- Purpose: the board's half of a plug connection for a small servo: signal, plus and minus.
- Plug: three contacts in a row at 2.54 mm pitch, for 0.64 mm square pins. Its bores are 6.5 mm deep and its body is 14 mm tall.
- Board: 1.6 mm thick. The part stands on its flat top face and is soldered to it.
- Neighbours: further headers stand side by side in rows 2.54 mm apart, and all may be in use at once.
- Current: 0.6 A at 5 V with the servo stalled.
- Pupils plug and unplug it by hand, in dry rooms.
- 60,000 a year, at the lowest price.

An open strip of pins is the cheapest connection that this plug accepts, and at this price a bought part beats one of our own. Three 0.64 mm square metal pins stand at 2.54 mm in a moulded PA6 base, which insulates them.

The pins rise 6 mm above the base. The plug's bores are 6.5 mm deep, so the plug seats on the base before the pins reach the bottom.

The base is 7.62 mm long and 2.5 mm high, enough to hold the pins upright as the plug is pulled. It is 2.44 mm wide, so rows 2.54 mm apart keep 0.1 mm between them and don't push each other askew.

Nothing keys the plug. The wiring must therefore put plus on the middle pin, so that a plug turned round does no harm.

The pins run on 3 mm below the base, as on common pin headers. If they ended flush with its underside, the base would cover them and the header couldn't be soldered. Through a board 1.6 mm thick, 3 mm leaves 1.4 mm to solder on the far side. The board's designer is asked for three plated 1 mm holes at 2.54 mm pitch for each header; a pin measures 0.91 mm across its corners, so it goes in freely.

The part in FreeCAD (millimetres):

```python
"""Servo header."""

import FreeCAD as App
import Part
from FreeCAD import Vector

HEADER_PITCH = 2.54
HEADER_BASE = 2.5
HEADER_PIN = 0.64
HEADER_PIN_H = 6
HEADER_TAIL = 3  # below the base, through the board to its solder
FIT = 0.1

length = 3 * HEADER_PITCH
width = HEADER_PITCH - FIT
base = Part.makeBox(length, width, HEADER_BASE, Vector(-length / 2, -width / 2, 0))

pins = [
    Part.makeBox(
        HEADER_PIN,
        HEADER_PIN,
        HEADER_TAIL + HEADER_BASE + HEADER_PIN_H,
        Vector(i * HEADER_PITCH - HEADER_PIN / 2, -HEADER_PIN / 2, -HEADER_TAIL),
    )
    for i in (-1, 0, 1)
]

header = base.multiFuse(pins).removeSplitter()

result = header
Part.show(result)
```
